In a pipette, turning a brass M5 x 0.8 spindle through a nut sets the stroke. The nut slides with the spindle but must not turn.

- Take the underside of the handle's partition as z = 0. The nut rests against it, round a hole 8.6 mm across, and travels up to 19.4 mm down with a full press.
- The guide bore at z = 0 runs from x = -8.8 (rounded) to a flat at x = 9.3, with sides at y = ±8.8. It opens downward by 0.6° a side.
- The spindle has a 6 mm hexagon below the nut and a knob face, 6.6 across, above it. These are 27.2 mm apart, and the nut must stop both so that the spindle moves 15.2 mm between them.
- A spring pushes the spindle up with 5 to 7 N.
- Rotational play should cost under 0.1 µL, at 10 µL a turn.
- Greased, 15 to 40 °C. We need 20,000 a year.

The two stops settle the height: 27.2 - 15.2 = 12 mm. That also gives fifteen turns of thread, ample for 7 N.

Acetal slides well on both brass and the handle, and an unscrewing core moulds the thread. The outline follows the D-shaped bore with 0.17 mm of clearance at the back at rest, but only 0.1 mm at each side, because the sides stop the nut turning. The spindle has over 0.2 mm of side play here, so the nut can shift across the bore as it turns. One side then bears 7.15 mm behind the axis, where it ends, and the other 0.25 mm in front of it. Both clearances count, 0.19 mm in all, so the nut rocks 0.19/7.4 rad, or 1.5°, each way. That is 0.08 µL in all, within the 0.1 µL. With 0.17 mm at the sides too, it would rock about 2.45° each way, or 0.14 µL in all, and miss.

A solid block would sink round the thread. I core it from below, which leaves a 2 mm top, outer walls of about 1.2 to 1.8 mm and a central post 8.6 mm across. The post's end meets the hexagon and the top face meets the knob. A 0.8 mm chamfer on the upper edge helps the nut find the bore at assembly. A shallow flat at the front keeps the gate mark off the sliding surface.

The model, in build123d:

```python
"""Volume nut. Its chamfer finds the D-shaped guide, and it rests against the partition; a flat in front takes the gate.
Here z counts up from the nut's foot, so the partition's underside is at z = 12."""

from build123d import *

DRAFT = 0.6
SPINDLE_D = 5
GUIDE_FRONT, GUIDE_BACK, GUIDE_HALF = -8.8, 9.3, 8.8
NUT_H = 12
NUT_LEAD, GATE_FLAT = 0.8, 0.35
ON_BASE = (Align.CENTER, Align.CENTER, Align.MIN)


def d_shape(front, back, half, front_r, back_r):
    """A plan from x = front to back with its own corner radius at each end."""
    with BuildSketch() as plan:
        with Locations(((front + back) / 2, 0)):
            Rectangle(back - front, 2 * half)
        for x, radius in ((front, front_r), (back, back_r)):
            if radius:
                fillet([v for v in plan.vertices() if abs(v.X - x) < 1e-6], radius)
    return plan.sketch


def drafted(plan, z0, z1, taper=DRAFT):
    """The plan at z0, narrowing toward z1."""
    with BuildPart() as part:
        with BuildSketch(Plane(origin=(0, 0, z0), x_dir=(1, 0, 0), z_dir=(0, 0, z1 - z0))):
            add(plan)
        extrude(amount=abs(z1 - z0), taper=taper)
    return part.part


with BuildPart() as part:
    add(drafted(d_shape(GUIDE_FRONT + 0.15, GUIDE_BACK - 0.15, GUIDE_HALF - 0.08, 8.4, 2), NUT_H, 0))  # the closer sides limit its rocking
    chamfer(part.edges().group_by(Axis.Z)[-1], NUT_LEAD)
    add(drafted(d_shape(GUIDE_FRONT + 0.15 + GATE_FLAT, 20, 20, 0, 0), NUT_H, 0), mode=Mode.INTERSECT)
    add(drafted(d_shape(GUIDE_FRONT + 1.8, GUIDE_BACK - 1.8, GUIDE_HALF - 1.8, 6.8, 1), 0, NUT_H - 2), mode=Mode.SUBTRACT)
    Cone(4.3, 4.4, NUT_H - 1, align=ON_BASE)
    fillet(part.edges().filter_by_position(Axis.Z, NUT_H - 2.1, NUT_H - 1.9), 0.6)
    Hole(SPINDLE_D / 2)

result = part.part
```
